Six small ovens evaporate source materials into an ultra-high-vacuum chamber. Each is drawn out of its port for refilling, complete with its wiring. Design the base that closes the port and carries one oven. Distances are from the port's sealing face, outward.

- Port: CF63 to ISO 3669, with tapped M8 holes.
- Oven: up to 1 kg, on three 5 mm stays at 17 mm from the axis, 120° apart. Their shoulders stand at 1.2 mm and their M4 ends reach 8 mm further. A flat along each end, past the shoulder, vents its hole.
- Electrical feedthrough: CF16 with M4 screws, its seat at 45 mm. Two bare 2 mm leads at up to 30 V run inward from it, 3 mm either side of the axis, with a thermocouple between them.
- A thermal cut-out with an M4 stud, 6 mm long, must sense the base's temperature from the air side, 28 mm from the axis.
- Outside air at 1 bar; bakes at 150 °C; seals of copper only.
- 60 a year.

Both joints seal on copper, so both need knife edges. I turn them on one piece of 304L, disc and neck together, which leaves no weld to leak. Holes and threads are finished on the mill.

- **Disc:** the standard CF63, 114 mm across and 17.5 mm thick, with eight 8.4 mm clearance holes because the port is tapped.
- **Neck:** 36 mm across, just over the CF16's 34 mm, and ending at 45 mm, where the feedthrough sits. Its six M4 threads are blind, 10 mm deep, so none opens into the vacuum.
- **Bore:** 14 mm. The leads' outer edges lie 4 mm from the axis, which leaves 3 mm to the earthed wall.
- **Stay threads:** three M4, 9 mm deep, in the floor inside the knife edge. That floor lies at 1.2 mm and is the shoulders' seat. The holes end well short of the air side.
- **Cut-out thread:** M4, 7 mm deep, in the disc's back, so the switch sits on the metal that it guards.

CAD program (FreeCAD, mm):

```python
"""Cell flange."""

import FreeCAD as App
import Part
from FreeCAD import Vector
from math import copysign, cos, radians, sin, tan

CF = {16: dict(od=34, bolt=4, n=6, pcd=27, recess=21.4, knife=18.3),
      63: dict(od=114, thick=17.5, n=8, hole=8.4, pcd=92.2, recess=82.5, knife=77.2)}
KNIFE_TIP = 0.65
KNIFE_FLOOR = 1.2
KNIFE_ANGLE = 20
EDGE = 0.8  # chamfer of turned rims
TAP_RUN_OUT = 2.5
STAY_R = 17
STAY_THREAD = 4
STAY_DEEP = 8
CELL_NECK = 45
CELL_BORE = 14
MINI_THREAD = 10
CUT_OUT_R = 28
CUT_OUT_STUD = 6
PITCH = {4: 0.7}


def core(d):
    """The drill for a tapped hole."""
    return round(d - PITCH[d], 1)


def polar(r, angle):
    return r * cos(radians(angle)), r * sin(radians(angle))


def turn(points):
    """A half section of (radius, z), revolved about z."""
    corners = [Vector(r, 0, z) for r, z in points]
    face = Part.Face(Part.makePolygon(corners + corners[:1]))
    return face.revolve(Vector(0, 0, 0), Vector(0, 0, 1), 360)


def boss(d, z0, z1, at=((0, 0),)):
    """A cylinder from z0 to z1 at each (x, y)."""
    return [Part.makeCylinder(d / 2, abs(z1 - z0), Vector(x, y, min(z0, z1))) for x, y in at]


def blind_thread(d, mouth, end, at):
    """Tapped holes, whose core runs on under the thread."""
    core_end = end + copysign(TAP_RUN_OUT * PITCH[d], end - mouth)
    return boss(d, mouth, end, at) + boss(core(d), mouth, core_end, at)


def circle_of(r, n, first=0):
    return [polar(r, first + k * 360 / n) for k in range(n)]


def rim(d, z0, z1, edge=EDGE):
    """Section points of a turned rim with both edges chamfered, from z0 up to z1."""
    return [(d / 2 - edge, z0), (d / 2, z0 + edge), (d / 2, z1 - edge), (d / 2 - edge, z1)]


def knife(size, z=0, way=1):
    """Section points of a CF seat, from the axis to the recess wall; the metal lies toward way."""
    c = CF[size]
    deepest = KNIFE_TIP + (c["recess"] - c["knife"]) / 2 * tan(radians(KNIFE_ANGLE))
    points = [(0, KNIFE_FLOOR), (c["knife"] / 2 - 0.2, KNIFE_FLOOR), (c["knife"] / 2, KNIFE_TIP),
              (c["recess"] / 2, deepest), (c["recess"] / 2, 0)]
    return [(r, z + way * depth) for r, depth in points]


def bolt_circle(size):
    return circle_of(CF[size]["pcd"] / 2, CF[size]["n"], 180 / CF[size]["n"])


def cf_disc(size):
    """A CF flange with its face on z = 0, looking down."""
    c = CF[size]
    disc = turn([*knife(size), *rim(c["od"], 0, c["thick"]), (0, c["thick"])])
    return disc.cut(boss(c["hole"], 0, c["thick"], bolt_circle(size)))


def cf_seat(size, z, tap_depth):
    """The cutters of a CF seat with blind tapped holes, in a face at z that looks up."""
    seat = turn([*knife(size, z, -1), (0, z)])
    return [seat] + blind_thread(CF[size]["bolt"], z, z - tap_depth, bolt_circle(size))


STAYS = circle_of(STAY_R, 3, 15)
STAY_TAP = STAY_DEEP + 1


def make_cell_flange():
    thick = CF[63]["thick"]
    part = cf_disc(63)
    part = part.fuse(boss(CF[16]["od"] + 2, thick, CELL_NECK)).removeSplitter()
    part = part.cut(cf_seat(16, CELL_NECK, MINI_THREAD))
    part = part.cut(boss(CELL_BORE, 0, CELL_NECK))
    part = part.cut(blind_thread(STAY_THREAD, KNIFE_FLOOR, KNIFE_FLOOR + STAY_TAP, STAYS))
    part = part.cut(blind_thread(4, thick, thick - CUT_OUT_STUD - 1, [(CUT_OUT_R, 0)]))
    return part.removeSplitter()


result = make_cell_flange()
Part.show(result)
```
